In an optical module, two lens barrels sit in the lower half of a metal shield wall. This part closes the wall from above, roofs the fibre ports and guides the latch release. Datum, mm: x rearward from the cage stop, z up from the module's lower face.
- Barrels: y ±3.125, z 4.3; groove 3.0 across from x 2.55 to 4.3, shared with a 1.0 O-ring squeezed a fifth behind the wall. Each plug pushes its flange rearward with 5 N.
- Lower wall ends at z 4.3. Side seats at z 6.695, in a recess 11.9 wide from x -1.2.
- Ports below reach z 6.65.
- Lid's inner face: z 7.38 before plating; it must hold this part down and ground it.
- Two release prongs, 0.75 wide at y ±1.93, must climb 0.7 in 2.25 of travel, ending by x 1.5. Their undersides start the climb at x -1.1, z 7.35. The lid is slotted above them from x -1.2 to 1.6.
- A 1.45 spring, axis z 7.65, and its 1.1 wide lug lie on the centreline up to x 0.8.

200,000 are needed yearly.

Shield, roof and ramps all draw in one direction, so I cast them as one piece in zinc and plate it with nickel for contact.

The wall is 0.95 mm thick, from x = 2.55 to 3.5. That leaves 0.8 mm of the groove for the 1.0 mm O-ring, which gives the 20% squeeze. Half-round saddles of 3.05 mm close over the 3.0 mm grooves, and chamfers lead the O-rings and plugs in.

The port roof fills z = 6.695 to 7.2, about 0.5 mm. Two ramps stand on it, 0.75 mm wide at 17.5°: over 2.25 mm they lift the prongs 0.71 mm. They end at x = 1.45. A slot 1.6 mm wide between them clears the spring and its lug.

Four pips, 0.3 mm across and 0.24 high, end at z = 7.44, 0.06 mm above the lid's face as cast. Once the parts are plated, at about 0.01 mm a face, they are 0.08 mm too tall, so the lid crushes their tips, which holds the part down and grounds it. Pips that just reach the lid as cast would have only the plating's 0.02 mm to crush. That is too little: the lid's recess, the side seats and this part's own height are all cast, and at ±0.02 mm each they could leave a gap of 0.04 mm over such pips. At their present height the lid crushes them by 0.02 to 0.14 mm. The roof's top lies 0.18 mm below the lid as cast, so even at the most crush 0.10 mm is left for the flattened metal.

The model, in FreeCAD:

```python
"""Optics retainer. The upper half of the shield's front wall, and the ports' roof, on which the prongs' ramps stand."""

from math import radians, tan
import FreeCAD as App
import Part
from FreeCAD import Vector

PLAY = 0.05
GAP = 0.1
DRAFT = 1
BLOCK_X = -1.2
INSIDE_W = 11.9
STEP_X = BLOCK_X + GAP
LC_PITCH = 6.25
LC_PORT = 4.69
AXIS_Z = 4.3
LEAD_IN = 0.15
BULKHEAD_X, BULKHEAD_T, SADDLE_D = 2.55, 0.95, 3.05
RETAINER_TOP, PIP_X, PIP_D, PIP_H, PIP_PITCH = 7.2, 3.0, 0.3, 0.24, 3.5
GROOVE_W = 1.75
ROOF_Z, BULKHEAD_END = AXIS_Z + LC_PORT / 2 + PLAY, BULKHEAD_X + BULKHEAD_T
SLIDER_W = 4.6
PRONG_W = 0.75
CREST_X = 1.45
CREST_Z = 8.15
CLIMB = 17.5
BORE_D = 1.6
LUG_X = 0.2
LUG_L = 0.6
PRONG_Y = (SLIDER_W - PRONG_W) / 2
KEEL_Z = CREST_Z - (CREST_X - STEP_X) * tan(radians(CLIMB))
SIDES = (1, -1)


def prism(points, direction):
    """A closed outline, extruded along direction."""
    return Part.Face(Part.makePolygon(points + points[:1])).extrude(direction)


def span(x0, x1, width, mouth, floor, draft):
    """A block from x0 to x1, centred on y = 0, which narrows from its mouth to its floor."""
    inset = abs(floor - mouth) * tan(radians(draft))
    y = width / 2
    ends = prism(
        [Vector(x0, -y, mouth), Vector(x1, -y, mouth), Vector(x1 - inset, -y, floor), Vector(x0 + inset, -y, floor)],
        Vector(0, width, 0),
    )
    flanks = prism(
        [Vector(x0, -y, mouth), Vector(x0, y, mouth), Vector(x0, y - inset, floor), Vector(x0, inset - y, floor)],
        Vector(x1 - x0, 0, 0),
    )
    return ends.common(flanks)


def pocket(x0, x1, width, mouth, floor):
    """A cored pocket from x0 to x1, centred on y = 0, which narrows from its mouth to its floor."""
    return span(x0, x1, width, mouth, floor, DRAFT)


width = INSIDE_W - 2 * GAP
bulkhead, roof = [
    span(front, BULKHEAD_END, width, RETAINER_TOP, low, DRAFT / 4)
    for front, low in ((BULKHEAD_X, AXIS_Z), (STEP_X, ROOF_Z))
]
retainer = bulkhead.fuse(roof).removeSplitter()

# lead-ins for the plugs and the O-rings, saddles, and room for the spring
for corner in (Vector(STEP_X, 0, ROOF_Z), Vector(BULKHEAD_END, 0, AXIS_Z)):
    edge = min(retainer.Edges, key=lambda e: e.CenterOfMass.distanceToPoint(corner))
    retainer = retainer.makeChamfer(LEAD_IN, [edge])
for s in SIDES:
    saddle = Part.makeCylinder(
        SADDLE_D / 2, GROOVE_W, Vector(BULKHEAD_X, s * LC_PITCH / 2, AXIS_Z), Vector(1, 0, 0)
    )
    retainer = retainer.cut(saddle)
retainer = retainer.cut(pocket(BLOCK_X, LUG_X + LUG_L + 2 * GAP, BORE_D, ROOF_Z, RETAINER_TOP))

for s in SIDES:
    y = s * PRONG_Y - PRONG_W / 2
    prong = prism(
        [
            Vector(STEP_X, y, RETAINER_TOP),
            Vector(CREST_X, y, RETAINER_TOP),
            Vector(CREST_X, y, CREST_Z),
            Vector(STEP_X, y, KEEL_Z),
        ],
        Vector(0, PRONG_W, 0),
    )
    retainer = retainer.fuse(prong)

# slim pips that the cover crushes by 0.02 to 0.14: they hold the retainer down and ground its edge
pips = [
    Part.makeCone(
        PIP_D / 2,
        PIP_D / 2 - PIP_H * tan(radians(25)),
        PIP_H,
        Vector(PIP_X, (i - 1.5) * PIP_PITCH, RETAINER_TOP),
    )
    for i in range(4)
]
retainer = retainer.multiFuse(pips).removeSplitter()

result = retainer
Part.show(result)
```
